When a motorcycle's rear suspension runs out of travel, this part must end the stroke without a bang.

It lives on the shock's 16 mm chromed rod and rests on a flat face at least 50 mm across, which a 17 mm slot interrupts on one side, from 11 mm off the rod's axis outward. The opposing face is the damper's end cover, 49 mm across with an 18 mm hole for the rod. Extended, the two faces are 82.5 mm apart; at full travel, 70 mm later, 12.5 mm remains.

The stop should come into play over the last 9 to 15 mm, gently at first, and build to about 3.5 kN. It must stay at its end of the rod when not in use. A spring of 56 mm bore surrounds it and must not be touched as it bulges. Water, grit and some oil are present. 10,000 a year.

Crushing to half its height and recovering rules out solid rubber, which hardly changes volume and would bulge toward the spring. Microcellular polyurethane foam takes up the squeeze in its own cells.

A height of 24 mm puts first contact at 82.5 − 24 = 58.5 mm of travel, and the last 11.5 mm crush it to 12.5. The 15.6 mm bore grips the rod lightly and keeps the stop down.

The shape sets how the force builds. A waist of about 32 mm has some 60% of the section of the 40 mm foot, so it gives way first; the 38 mm head and the foot follow. The top tapers in to soften first contact. All outer corners are rounded at 2.5 mm. It is moulded: the waist needs a mould that opens sideways, with a pin for the bore. Force at full crush has to be tested.

The model, in CadQuery:

```python
"""Bump stop."""

import cadquery as cq

BUMP_D, BUMP_TOP_D, BUMP_H, BUMP_FOOT, BUMP_ROUND = 40, 38, 24, 7, 2.5
BUMP_CROWN_D, BUMP_CROWN = 31, 3
BUMP_WAIST_D, BUMP_WAIST, BUMP_HEAD, BUMP_BORE = 31, 12, 16.5, 15.6

corners = [(BUMP_BORE, 0), (BUMP_D, 0), (BUMP_D, BUMP_FOOT), (BUMP_WAIST_D, BUMP_WAIST), (BUMP_TOP_D, BUMP_HEAD),
           (BUMP_TOP_D, BUMP_H - BUMP_CROWN), (BUMP_CROWN_D, BUMP_H), (BUMP_BORE, BUMP_H)]
points = [(d / 2, z) for d, z in corners]
outline = cq.Sketch().polygon(points + points[:1]).vertices("not <X").fillet(BUMP_ROUND).reset()

bump = cq.Workplane("XZ").placeSketch(outline).revolve(360, (0, 0, 0), (0, 1, 0))

result = bump
```
